Under the heated deck of a rescue boat is a pocket for the heater's plug. The lid carries the deck across it. Datum: the pocket's centre, x to starboard.
- Pocket: round-ended, 150 x 56 mm at its floor and about 155 x 61 mm at the top, its edge rounded at 6 mm.
- Around it, a round-ended rebate 188 x 94 mm at its floor and 4 mm deep, its sides sloping outward at 35° to the floor from a 3 mm round. The lid's top lies level with the deck.
- The heater film is bonded on top. Its lead leaves downward at x = -42 mm, on the long centre line, through a potted root 12 mm across. A plug 20 mm across is already on the lead.
- A 700 N heel may land anywhere.
- Damp, salty air and water. 300 a year.

The heel settles the lid. Simply supported over about 72 mm, and with a 100 mm width at work, 4 mm plate sees 700 x 72 / 4 / (100 x 4² / 6) = 47 MPa; 5052-H32 yields at 193. A 1 mm sheet would see sixteen times the bending stress. The region beside the slot is to be load-tested.

The plate is laser-cut with round ends, 184 x 90 mm. That leaves 1 mm play all round before the lid meets the rebate's round, and nearly 9 mm of flat bearing beyond the pocket's rounded edge.

The plug can't pass a hole that fits the lead's root, so a 14 mm slot runs in from one long side to the centre line, and the lid slides on sideways. The slot's mouth has 2 mm corners. Tumbling takes off burrs that would cut the heater film, and anodising guards against salt.

The model, in FreeCAD:

```python
"""Pocket lid. Bonded under the heater, whose lead enters its slot from the side; it bears on the rebate round the pocket"""

import math

import FreeCAD as App
import Part
from FreeCAD import Vector

POCKET_L = 150
POCKET_W = 56
POCKET_DRAIN_X = -42
LID_T = 4
LID_LAP = 17
LID_SLOT = 14

end_r = POCKET_W / 2 + LID_LAP
end_x = POCKET_L / 2 + LID_LAP - end_r
slot_r = LID_SLOT / 2
slot_x1 = POCKET_DRAIN_X - slot_r
slot_x2 = POCKET_DRAIN_X + slot_r

# The slot's left side meets the round end, its right side the straight edge
mouth_left = Vector(slot_x1, math.sqrt(end_r**2 - (slot_x1 + end_x)**2), 0)
mouth_right = Vector(slot_x2, end_r, 0)

outline = Part.Wire([
    Part.LineSegment(mouth_right, Vector(end_x, end_r, 0)).toShape(),
    Part.Arc(Vector(end_x, end_r, 0), Vector(end_x + end_r, 0, 0), Vector(end_x, -end_r, 0)).toShape(),
    Part.LineSegment(Vector(end_x, -end_r, 0), Vector(-end_x, -end_r, 0)).toShape(),
    Part.Arc(Vector(-end_x, -end_r, 0), Vector(-end_x - end_r, 0, 0), mouth_left).toShape(),
    Part.LineSegment(mouth_left, Vector(slot_x1, 0, 0)).toShape(),
    Part.Arc(Vector(slot_x1, 0, 0), Vector(POCKET_DRAIN_X, -slot_r, 0), Vector(slot_x2, 0, 0)).toShape(),
    Part.LineSegment(Vector(slot_x2, 0, 0), mouth_right).toShape(),
])
lid = Part.Face(outline).extrude(Vector(0, 0, LID_T))

mouth = Vector(POCKET_DRAIN_X, end_r, LID_T / 2)
mouth_edges = [
    e for e in lid.Edges
    if e.BoundBox.ZLength > LID_T / 2 and e.CenterOfMass.distanceToPoint(mouth) < LID_SLOT
]
lid = lid.makeFillet(2, mouth_edges)

result = lid
Part.show(result)
```
